We need the piece that ends the robot's swing if its control fails. Datum: swing axis, floor at z = 0, x forward. It stands behind the axis on a milled pad of the base at z = 188, which has M10 threads at x = -174, y = ±11, and hardened 10 mm dowels at y = ±26, standing 15 high. The drum's rim, out to radius 150, tops out at z = 222.

A dog on the turret comes round at radius 114 to 135. It is 28 wide and hangs down to z = 224.5; the turret's disc is above z = 243. Inside it turns a flange of radius 111. Contact must come after ±165°. A soft strip, 10 long and 6 thick, gets glued to each side to touch first.

The drive can push with 1,225 N m. A runaway brings about 400 J, and the reducer stands about 20 kN at the dog. The piece may be sacrificed then. 400 a year.

The stop has to hold 1,225 / 0.12 = 10.2 kN without yielding, yet give before 20 kN. A tongue that bends sideways does both, so I mill it from S355, which is tough and yields predictably.

The tongue reaches from x = -156 to -117 and is 6.5 thick, from z = 224.5 to 231, which clears the drum by 2.5. It narrows from 32.8 at the root to 18.4 behind the nose, where the bending moment is small. At peak drive torque the root sees about 320 MPa. It folds at about 17 kN, and 40° of fold takes some 430 J.

The nose is 25 wide and meets the dog near 167.7°. The strips lie on the flanks behind it.

The post below is 28 by 68. The dowels, 52 apart, take the blow at about 250 MPa shear, so the counterbored M10 screws only clamp.

The part in build123d (millimetres):

```python
"""Swing stop."""

import math
from build123d import *

CLEAR = {3: 3.4, 4: 4.5, 5: 5.5, 6: 6.6, 8: 9, 10: 11, 16: 18}
SINK = {3: 6.5, 4: 8, 5: 9.5, 6: 11, 8: 14.5, 10: 17.5}
POINT = 0.182
NECK_HEIGHT = 188
STOP_FRONT = -160
STOP_REAR = -188
STOP_HALF = 34
STOP_TOP = 231
STOP_SCREWS, STOP_DOWELS, STOP_DOWEL = [(-174, -11), (-174, 11)], [(-174, -26), (-174, 26)], 10  # the dowels take the blow
TONGUE = [(-156, 16.4, 3.5), (-123.5, 9.2, 3.3), (-121.5, 12.6, 0.8), (-117, 11.6, 2)]  # x, half width and radius at its root, its neck and its nose
DOG_LOW = 224.5


def facing(z, x):
    return lambda *at: Location(Plane(at, x_dir=x, z_dir=z))


top, under = facing((0, 0, 1), (1, 0, 0)), facing((0, 0, -1), (1, 0, 0))


def broken(profile):
    """A half section (r, z), with the corners that carry a third number chamfered by it."""
    points = []
    for k, (r, z, *edge) in enumerate(profile):
        for other in (profile[k - 1], profile[(k + 1) % len(profile)]) if edge else ():
            step = edge[0] / math.dist((r, z), other[:2])
            points.append((r + (other[0] - r) * step, z + (other[1] - z) * step))
        points += [] if edge else [(r, z)]
    return points


def outline(points, radius=0):
    """A polygon with rounded corners; a third number gives a corner its own radius."""
    area = sum(a[0] * b[1] - a[1] * b[0] for a, b in zip(points, points[1:] + points[:1]))
    with BuildSketch() as sketch:
        Polygon(*[p[:2] for p in points][:: 1 if area > 0 else -1], align=None)
        for x, y, *own in points:
            if own or radius:
                fillet(sketch.vertices().sort_by_distance((x, y, 0))[0], own[0] if own else radius)
    return sketch.sketch


def section(profile):
    return Plane.XZ * outline(broken(profile))


def spun(profile):
    with BuildPart() as solid:
        revolve(section(profile), Axis.Z)
    return solid.part


def place(solid, places, mode=Mode.ADD):
    with Locations(*places):
        add(solid, mode=mode)


def cut(solid, places):
    place(solid, places, Mode.SUBTRACT)


TREE = []


def machined(kind, solid, places, **sizes):
    TREE.extend((kind, at, sizes) for at in places)
    cut(solid, places)


def blind(d, depth, core, deep, point=POINT):
    return spun([(0, -deep - point * core), (core / 2, -deep), (core / 2, -depth), (d / 2, -depth), (d / 2, 0.01), (0, 0.01)])


def dowelled(places, d, depth, fit=-0.02):
    machined("dowelled", blind(d + fit, depth, d - 0.2, depth + 1), places, d=d + fit, depth=depth, core=d - 0.2)


def sunk(places, d, through, above):
    """A counterbored hole: the places are where the head seats."""
    hole, sink = CLEAR[d], SINK[d]
    machined("sunk", spun([(0, -through), (hole / 2, -through), (hole / 2, 0), (sink / 2, 0), (sink / 2, above), (0, above)]), places, d=hole, depth=through, sink=sink)


STOP_POST = [(STOP_REAR, -STOP_HALF), (STOP_FRONT, -STOP_HALF), (STOP_FRONT, STOP_HALF), (STOP_REAR, STOP_HALF)]
STOP_HEAD = [(x, side * half, radius) for side in (-1, 1) for x, half, radius in [(STOP_REAR - 2, STOP_HALF + 2, 4), (STOP_FRONT + 4, STOP_HALF + 2, 4), *TONGUE][::-side]]

with BuildPart() as stop:
    extrude(Pos(0, 0, NECK_HEIGHT) * outline(STOP_POST, 4), amount=STOP_TOP - NECK_HEIGHT)
    extrude(Pos(0, 0, DOG_LOW) * outline(STOP_HEAD, 4), amount=STOP_TOP - DOG_LOW)
    sunk([top(x, y, STOP_TOP - 11) for x, y in STOP_SCREWS], 10, STOP_TOP - NECK_HEIGHT - 11, 11)
    dowelled([under(x, y, NECK_HEIGHT) for x, y in STOP_DOWELS], STOP_DOWEL, 16, fit=0.02)

result = stop.part
```
